Small planetary reducers drive the wheels of a robotic mower. In the two slower stages, three gears run between a sun and a fixed ring; this is that gear.

- Sun 15 teeth, ring 57 teeth, module 0.7, pressure angle 20°.
- Turns on a fixed 4 mm pin, 12.6 mm from the stage's axis.
- 8.2 mm of axial room between a steel washer and the carrier.
- Worst load: 79 N at each of its two tooth contacts, so 159 N on the pin, in both directions.
- Up to about 470 rpm on its pin, in grease, sealed from dirt.
- Stages are stacked by hand, without sight of the teeth.
- 1,200,000 a year.

Sun and ring settle the tooth count: (57 − 15) / 2 = 21. What remains is strength, width and how it goes together.

I use 7.7 mm of the 8.2 mm of room, which leaves 0.5 mm of end play. The teeth are full over 6.7 mm, so 79 N gives about 79 / (6.7 × 0.7 × 0.33) = 51 MPa at the root. That is too much for a plastic gear that reverses all season, and light work for hardened sintered steel.

At over a million a year, pressing and sintering makes teeth and bore in one stroke. It also gives the tapered tooth ends, 0.5 mm long, that let the gear find its gaps as the stage is stacked.

The bore is 4.1 mm, a running fit on the pin; 159 N over about 7 mm of length is 5.6 MPa. Its chamfers end in a 0.2 mm flat, so the punch has no feather edge.

The part in FreeCAD (millimetres):

```python
"""Planet."""

import math
import FreeCAD as App
import Part
from FreeCAD import Vector

MODULE = 0.7
PLANET = 21
BACKLASH = 0.06
GEAR_W = 7.7
PIN_D = 4
TOOTH_LEAD = (1.2, 0.5)
LEAD_IN, LAND = 0.3, 0.2  # a pressed chamfer ends in a flat, so that its punch has no feather edge


def cos(degrees):
    return math.cos(math.radians(degrees))


def polar(r, degrees):
    return r * cos(degrees), r * cos(degrees - 90)


def round_bore(d, z0, z1, land=0.0):
    """With a lead-in at both ends."""
    wide, narrow = d / 2 + land + LEAD_IN, d / 2 + land
    hole = Part.makeCylinder(d / 2, z1 - z0, Vector(0, 0, z0))
    low = Part.makeCone(wide, narrow, LEAD_IN, Vector(0, 0, z0))
    high = Part.makeCone(narrow, wide, LEAD_IN, Vector(0, 0, z1 - LEAD_IN))
    return hole.multiFuse([low, high]).removeSplitter()


def gear_outline(teeth, tip, root, thinner):
    """Involute teeth of 20 degrees, one of them on +x; tip and root in modules from the pitch circle."""
    pitch = MODULE * teeth / 2
    base, outer, inner = pitch * cos(20), pitch + tip * MODULE, pitch - root * MODULE

    def involute(r):
        a = math.acos(min(base / r, 1))
        return math.degrees(math.tan(a) - a)

    def half(r):
        return 90 / teeth - math.degrees(thinner / 2 / pitch) + involute(pitch) - involute(r)

    def at(r, side, k):
        return Vector(*polar(r, k * 360 / teeth + side * half(r)), 0)

    start = max(base, inner)
    radii, edges = [start, (start + outer) / 2, outer], []
    for k in range(teeth):
        edges.append(Part.Arc(*(at(r, -1, k) for r in radii)).toShape())
        edges.append(Part.LineSegment(at(outer, -1, k), at(outer, 1, k)).toShape())
        edges.append(Part.Arc(*(at(r, 1, k) for r in radii[::-1])).toShape())
        gap = [at(start, 1, k), *([at(inner, 1, k), at(inner, -1, k + 1)] if inner < start else []), at(start, -1, k + 1)]
        edges += [Part.LineSegment(a, b).toShape() for a, b in zip(gap, gap[1:])]
    return Part.Face(Part.Wire(edges))


def pinion_outline(teeth):
    return gear_outline(teeth, 1, 1.25, BACKLASH)


PLANET_BORE = PIN_D + 0.1


def tooth_lead(teeth):
    """What is tapered off the teeth at the lower end, so that they find the gaps as the train is stacked."""
    tips, (deep, long) = MODULE * (teeth / 2 + 1), TOOTH_LEAD
    ring = Part.makeCylinder(tips + 1, long).cut(Part.makeCone(tips - deep, tips - LAND, long))
    # half a tooth round, so that the seam of the cone lies in a gap
    return ring.rotated(Vector(0, 0, 0), Vector(0, 0, 1), 180 / teeth)


def cut_gear(teeth, bore):
    gear = pinion_outline(teeth).extrude(Vector(0, 0, GEAR_W))
    lead = tooth_lead(teeth)
    upper_lead = lead.mirror(Vector(0, 0, GEAR_W / 2), Vector(0, 0, 1))
    return gear.cut(bore).cut(lead).cut(upper_lead)


def make_planet():
    return cut_gear(PLANET, round_bore(PLANET_BORE, 0, GEAR_W, LAND))


result = make_planet()
Part.show(result)
```
